Top half of the body of a 15 g indoor toy quadcopter. Datum: the table under its middle, z up, mm.

- Hold four upright motors at (±18, ±18): cans 6 x 12, tops at z 16.6, 0.8 shafts upward. Pulling off a propeller lifts a motor with 40 N.
- Meet the lower shell at z 11.2. Thread-forming screws 1.4 x 5 rise at (±11.5, ±11.5), tips at z 14.9.
- Hold down a 0.8 board, underside z 11.2, with 2.5 holes at the screws. It is an X, 22 across its waist, with lobes of radius 2.6 round the screws and fingers 3.6 wide that end 20.9 from the middle; a tongue as wide as the charge socket runs out under it.
- Give access to a charge socket (mouth at x -15, 4.25 wide, z 12 to 15.4) and a switch lever (+x side, 1.3 wide, z 12.2 to 13.2, moving 1.5 along y).
- Carry and clock a guard collar round each motor: bore 7.9, lower edge at z 15.3 inward and 13.8 outward, inward slot 1.7 wide up to z 16.5. On its outward side a hook up to 2.2 wide hangs down to the lower shell; as the guard slides on, the hook's barb passes the pod 3.95 from the motor's axis.
- Blades sweep above z 22.
- Survive 1.5 m falls. 200,000 a year.

Everything enters from below or slides on from above, so I part the shell at z 11.2 and mould it in ABS with 0.9 mm walls and no side cores. The socket and switch notches run down to the seam for the same reason.

Each motor seat is a 5.96 mm bore with three ribs that crush by 0.1 mm, which takes up scatter in can and moulding. The can stops under a 0.9 mm roof with a 3.8 mm hole. At 40 N the roof shears at 40 / (π x 6 x 0.9) = 2.4 MPa.

Outside, the pod is stepped to meet the collar's two edges. Four crush ribs grip the collar's bore, and a lug 1.6 mm wide enters its slot, so the guard cannot turn.

The screw bosses are 3.2 mm across and bear on the board. A 2.3 mm spigot on each enters the board's hole and locates it. Pilots are 1.1 mm. The dome between the pods tops out at z 18.3, well under the blades.

The model, in CadQuery:

```python
"""Upper shell."""

import math
import cadquery as cq

DRAFT = 1
CRUSH, CRUSH_R = 0.1, 0.3  # how far a crush rib is pressed in, and its radius
ROTOR_PITCH = 36
ARM = ROTOR_PITCH / math.sqrt(2)
WALL = 0.9
SEAM = 11.2
DOME = [(SEAM, 12.2, 18, 3.5, 0), (13.4, 11.8, 16.9, 2.9, 0), (15.3, 10.8, 12.7, 2.6, 0.1), (17, 8.6, 7, 2.9, 0.4), (18, 4.8, 2.9, 2.1, 0.8), (18.3, 1.2, 0.8, 0.5, 1)]
DOME_ROOM = [(SEAM - 0.5, 11.3, 17.6, 2.6, 0), (13, 10.9, 15.2, 2, 0), (14.7, 10, 11.3, 2.1, 0.1), (16.2, 8.1, 6.4, 2.7, 0.4), (17.1, 4.7, 2.8, 2.1, 0.8), (17.4, 1.2, 0.8, 0.5, 1)]
VENT_D, VENT_PITCH = 1, (19.6, 7.4)
POD_R, POD_SHOULDER, POD_TOP, SPIGOT_R, POD_HOLE_D = 4.3, 15.3, 17.5, 3.85, 3.8
KEY_W, KEY_H = 1.6, 1.1  # lug that clocks the guard, through the whole wall of its collar
SEAT_Z = 14.1  # the can is gripped above this
SCREW_PITCH = 23  # four screws from below
SCREW_ARM = SCREW_PITCH / math.sqrt(2)
SCREW_D = 1.4
PILOT_D = 1.1
PILOT_END = 15.3
BOSS_D = 3.2
BOSS_SPIGOT_D = 2.3
COLLAR_BORE_R = 3.95
COLLAR_R = 4.7
SKIRT_Z = 13.8  # the collar's outer half reaches down to here, and its two edges butt against steps in the pod
MOTOR_D = 6
BOARD_T = 0.8
BOARD_TOP = SEAM + BOARD_T
BOARD_WAIST = 11
BOARD_LOBE_R = 2.6
BOARD_GAP = 0.25
FINGER_W, FINGER_END, FINGER_R = 3.6, 20.9, 0.8  # each lobe runs on past its screw, to carry the motor's pads
SOCKET_X = -10.6
SOCKET_W = 4.25
SOCKET_H = 3.4
SWITCH_H = 1.4
KNOB_W = 1.3
KNOB_TRAVEL = 1.5


def turned(*profile):
    """A solid of revolution about Z, from (radius, height) corners."""
    return cq.Workplane("XZ").polyline(profile).close().revolve(360, (0, 0, 0), (0, 1, 0))


def peg(d, tip, root, draft=DRAFT):
    """A round boss or core pin, d across at its tip and drafted wider toward its root."""
    return turned((0, tip), (d / 2, tip), (d / 2 + abs(root - tip) * math.tan(math.radians(draft)), root), (0, root))


def crush_rib(tip, root, draft=0.0):
    """A round rib with a lead-in at its tip."""
    full, more = tip + math.copysign(0.6, root - tip), abs(root - tip) * math.tan(math.radians(draft))
    return turned((0, tip), (CRUSH_R / 3, tip), (CRUSH_R - more / 2, full), (CRUSH_R + more / 2, root), (0, root))


def slab(length, width, tip, root, draft=DRAFT):
    """A block, of that size at its tip and drafted wider toward its root."""
    more = abs(root - tip) * math.tan(math.radians(draft))
    return (
        cq.Workplane("XY", origin=(0, 0, tip))
        .rect(length, width)
        .workplane(offset=root - tip)
        .rect(length + 2 * more, width + 2 * more)
        .loft(ruled=True)
    )


def star_arcs(waist, centre, tip):
    """The outline of the X: a side and an arm tip, four times over, as tangent arcs."""
    turn = 2 * math.atan((waist - centre - tip) / centre)
    x, y, far = centre + tip * math.cos(turn), centre + tip * math.sin(turn), centre + tip * math.sqrt(0.5)
    side = cq.Edge.makeThreePointArc(cq.Vector(x, -y), cq.Vector(waist, 0), cq.Vector(x, y))
    end = cq.Edge.makeThreePointArc(cq.Vector(x, y), cq.Vector(far, far), cq.Vector(y, x))
    return [arc.rotate(cq.Vector(0, 0, 0), cq.Vector(0, 0, 1), 90 * k) for k in range(4) for arc in (side, end)]


def star(z, waist, centre, tip, ahead):
    """One contour of the body."""
    stations = [(0, 0.08, 0.2, 0.35, 0.5, 0.65, 0.8, 0.92), (0, 0.25, 0.5, 0.75)] * 4
    points = [arc.positionAt(t) + cq.Vector(0, -ahead, z)
              for arc, places in zip(star_arcs(waist, centre, tip), stations) for t in places]
    points = points[10:] + points[:10]
    curve = cq.Edge.makeSpline(points, periodic=True, parameters=list(range(len(points) + 1)))
    return cq.Wire.assembleEdges([curve])


def faired(rows, steps=3):
    """More rows between the given ones, on curves that never overshoot them."""
    rates = [[b - a for a, b in zip(low, high)] for low, high in zip(rows, rows[1:])]
    inner = [[2 * p * q / (p + q) if p * q > 0 else 0 for p, q in zip(a, b)] for a, b in zip(rates, rates[1:])]
    slopes = [[(3 * r - s) / 2 for r, s in zip(rates[0], inner[0])], *inner, [(3 * r - s) / 2 for r, s in zip(rates[-1], inner[-1])]]
    blend = lambda t, a, b, p, q: (1 - t) ** 2 * ((1 + 2 * t) * a + t * p) + t * t * ((3 - 2 * t) * b + (t - 1) * q)
    return [[blend(i / steps, *column) for column in zip(rows[k], rows[k + 1], slopes[k], slopes[k + 1])]
            for k in range(len(rates)) for i in range(steps)] + [rows[-1]]


def star_body(rows):
    """The X, lofted through its contours."""
    return cq.Workplane(obj=cq.Solid.makeLoft([star(*row) for row in faired(rows)]))


def around(part, radius, count, start=0):
    """Copies of a part evenly spaced about Z, with +x pointing outward."""
    moved = part.translate((radius, 0, 0))
    return moved.newObject([
        shape.rotate(cq.Vector(0, 0, 0), cq.Vector(0, 0, 1), start + 360 / count * k)
        for k in range(count) for shape in moved.vals()
    ])


def on_arms(part, radius):
    """A copy on each arm, with +x pointing outward."""
    return around(part, radius, 4, 45)


def socket_notch():
    return slab(7, SOCKET_W + 0.5, BOARD_TOP + SOCKET_H + 0.25, SEAM - 1, 3).translate((SOCKET_X - 1, 0, 0))


def knob_notch():
    return slab(4, KNOB_W + KNOB_TRAVEL + 0.5, BOARD_TOP + SWITCH_H, SEAM - 1, 3).translate((BOARD_WAIST + 1, 0, 0))


def outer_half():
    """The side of a pod that lies away from the body, as high as the collar's skirt."""
    return cq.Workplane("XY", origin=(0, 0, SKIRT_Z)).box(
        2 * COLLAR_R, 4 * COLLAR_R, POD_SHOULDER - SKIRT_Z, centered=(False, True, False)
    )


def lobed_block(height, more=0.0):
    """The board's X with its four fingers, so much larger all round."""
    outline = cq.Wire.assembleEdges(star_arcs(BOARD_WAIST + more, SCREW_PITCH / 2, BOARD_LOBE_R + more))
    finger = (
        cq.Workplane("XY")
        .rect(FINGER_END - SCREW_ARM + 2 * more, FINGER_W + 2 * more)
        .extrude(height)
        .edges("|Z")
        .fillet(FINGER_R + more)
    )
    return (
        cq.Workplane("XY")
        .add(outline)
        .toPending()
        .extrude(height)
        .union(on_arms(finger, (SCREW_ARM + FINGER_END) / 2))
    )


roof = POD_TOP - WALL
seat = MOTOR_D / 2 - 0.02  # 0.04 tight on the 6 mm can
boss_spigot = turned((0, SEAM + 0.1), (BOSS_SPIGOT_D / 2 - 0.2, SEAM + 0.1), (BOSS_SPIGOT_D / 2, SEAM + 0.3),
                     (BOSS_SPIGOT_D / 2, BOARD_TOP), (0, BOARD_TOP))
room = (
    star_body(DOME_ROOM)
    .union(lobed_block(BOARD_TOP + BOARD_GAP, BOARD_GAP))
    .cut(on_arms(peg(BOSS_D, BOARD_TOP, POD_TOP), SCREW_ARM))
    .cut(on_arms(boss_spigot, SCREW_ARM))
)

# Pod: a barrel that is stepped for the collar's skirt, a spigot with four crush ribs for the collar, its key, and a flat for its hook to pass
spigot = (
    turned((0, SEAM), (SPIGOT_R + 0.02, SEAM), (SPIGOT_R - 0.04, POD_TOP), (0, POD_TOP))
    .faces(">Z")
    .edges()
    .fillet(0.5)
)
pod = (
    turned((0, SEAM), (POD_R, SEAM), (POD_R - 0.04, POD_SHOULDER), (0, POD_SHOULDER))
    .cut(outer_half())
    .union(spigot)
    .union(on_arms(crush_rib(POD_TOP - 0.4, SKIRT_Z - 0.1, DRAFT), COLLAR_BORE_R + CRUSH - CRUSH_R))
    .union(slab(1.2, KEY_W, POD_SHOULDER + KEY_H, POD_SHOULDER - 0.6).translate((0.6 - COLLAR_R, 0, 0)))
)
shell = (
    star_body(DOME)
    .cut(room)
    .union(on_arms(pod, ARM))
    .cut(on_arms(slab(2, 2 * POD_R, SEAM, SKIRT_Z + 0.1, 0.7), ARM + SPIGOT_R + 1.08))
)

# Motor seats, with a lead-in and three crush ribs
motor_seat = turned((0, SEAM), (seat + 0.3, SEAM), (seat + 0.1, SEAM + 0.3), (seat + 0.06, SEAT_Z - 0.3), (seat, SEAT_Z), (seat, roof),
                    (POD_HOLE_D / 2, roof), (POD_HOLE_D / 2, POD_TOP), (0, POD_TOP))
seat_ribs = around(crush_rib(SEAT_Z - 0.2, roof), MOTOR_D / 2 - CRUSH + CRUSH_R, 3)
shell = shell.cut(on_arms(motor_seat, ARM)).union(on_arms(seat_ribs, ARM))

pilot = turned((0, SEAM), (SCREW_D / 2 + 0.05, SEAM), (PILOT_D / 2, SEAM + 0.4), (PILOT_D / 2, PILOT_END), (0, PILOT_END))
vents = (
    cq.Workplane("XY", origin=(0, 0, BOARD_TOP + 1.5))
    .rarray(*VENT_PITCH, 2, 2)
    .circle(VENT_D / 2)
    .extrude(5)
)
shell = shell.cut(on_arms(pilot, SCREW_ARM)).cut(socket_notch()).cut(knob_notch()).cut(vents)

result = shell
```
